- Covers the speed and imbalance sensors on top of a centrifuge motor and keeps spills out of the motor's shaft opening.
- Datum: the motor's axis, and the top of three pads with M3 threads, 45 mm from the axis and 120° apart.
- A ring-shaped circuit board, 102 mm across and 1.6 mm thick, lies on the pads and is clamped by this part.
- The motor's top face is at −15, its radius 55 mm. A 2.5 mm cable enters over its edge.
- A rubber boot seals on the outside from −7 to +2. Its neck has a free bore of 108 mm and needs about 110 mm.
- The spinning drive head has a flat underside at 7.5, from 25 to 31 mm radius. Its neck, 20 mm in radius, runs down to −3; the groove between them goes up to 11.5.
- Magnets pass above at 13, 37 mm from the axis; the board must sense them.
- Wet, −10 to +40 °C. 3,000 a year.

Water must not reach the board, yet a shaft spins through the middle and magnets have to be sensed through the top. A plastic cover lets the field through. Glass-filled PBT takes up little water, so it keeps its size, and it is stiff enough for the boot to grip. It is injection moulded with walls of about 2 mm.

A collar round the shaft opening rises 4 mm above the top. It stands 2.5 mm up inside the drive head's groove, with 1.5 mm of air on both sides and above. Water would have to climb it to get in, and nothing rubs. Cap and shaft both ride on the motor, so these gaps hold when it sways.

The skirt is 110 mm across, which stretches the boot's neck. It ends 3 mm above the motor's face, enough for the 2.5 mm cable. Three bosses reach down to the board and clamp it on the pads. Their screw heads sit in recesses below the top face. Left open, these recesses would hold a spill up to 2.4 mm deep, which could seep past the screw, through its 3.4 mm hole, to the board. So each is filled flush with the top with silicone once its screw is tight. A neutral-cure grade gives off no acid that would corrode the board. Whoever changes the board picks the silicone out first and fills the recesses anew.

CAD program (build123d, mm):

```python
"""Sensor cap. The origin lies on the motor's axis, 170 mm below the top of the pads; z points up."""

import math
from build123d import *

DRAFT = 1
BOARD_T = 1.6
MOTOR_D = 110
MOTOR_TOP = 155
SENSOR_Z = 170
CAP_TOP = 176
CAP_WALL = 2
NECK_D = 40
LABYRINTH_W = 5
LABYRINTH_H = 4
SENSOR_SCREWS = [(45 * math.cos(math.radians(a)), 45 * math.sin(math.radians(a))) for a in (90, 210, 330)]
CUT = Mode.SUBTRACT


def level(z):
    return Plane.XY.offset(z)


def outline(points):
    """A polygon; a third number rounds that corner."""
    with BuildSketch() as sketch:
        Polygon(*[p[:2] for p in points], align=None)
        for x, y, radius in (p for p in points if len(p) > 2):
            fillet(sketch.vertices().sort_by_distance((x, y, 0))[0], radius)
    face = sketch.face()
    return face if face.normal_at().Z > 0 else -face


def turned(points):
    """Revolves (radius, z) points about z."""
    with BuildPart() as part:
        with BuildSketch(Plane.XZ):
            add(outline(points))
        revolve(axis=Axis.Z)
    return part.part


def rounds(plane, places, d, height, taper=0):
    """Round pins, bosses or holes that stand on a plane."""
    with BuildPart() as part:
        with BuildSketch(plane):
            with Locations(*places):
                Circle(d / 2)
        extrude(amount=height, taper=taper)
    return part.part


r, seat, under = MOTOR_D / 2, SENSOR_Z + BOARD_T, CAP_TOP - CAP_WALL
bore, collar = (NECK_D + LABYRINTH_W - CAP_WALL) / 2, CAP_TOP + LABYRINTH_H
with BuildPart() as cap:
    add(turned([(bore, under), (r - CAP_WALL - 0.3, under, 0.5), (r - CAP_WALL, MOTOR_TOP + 3), (r, MOTOR_TOP + 3), (r - 0.3, CAP_TOP, 2.5),
                (bore + CAP_WALL, CAP_TOP, 0.5), (bore + CAP_WALL - 0.1, collar), (bore + 0.1, collar)]))
    add(rounds(level(seat), SENSOR_SCREWS, 9.6, under - seat + 0.5, -DRAFT))
    add(rounds(level(seat + CAP_WALL), SENSOR_SCREWS, 6.4, 10, -DRAFT), mode=CUT)  # filled with neutral-cure silicone over the tightened screws
    add(rounds(level(seat), SENSOR_SCREWS, 3.4, CAP_WALL), mode=CUT)

result = cap.part
```
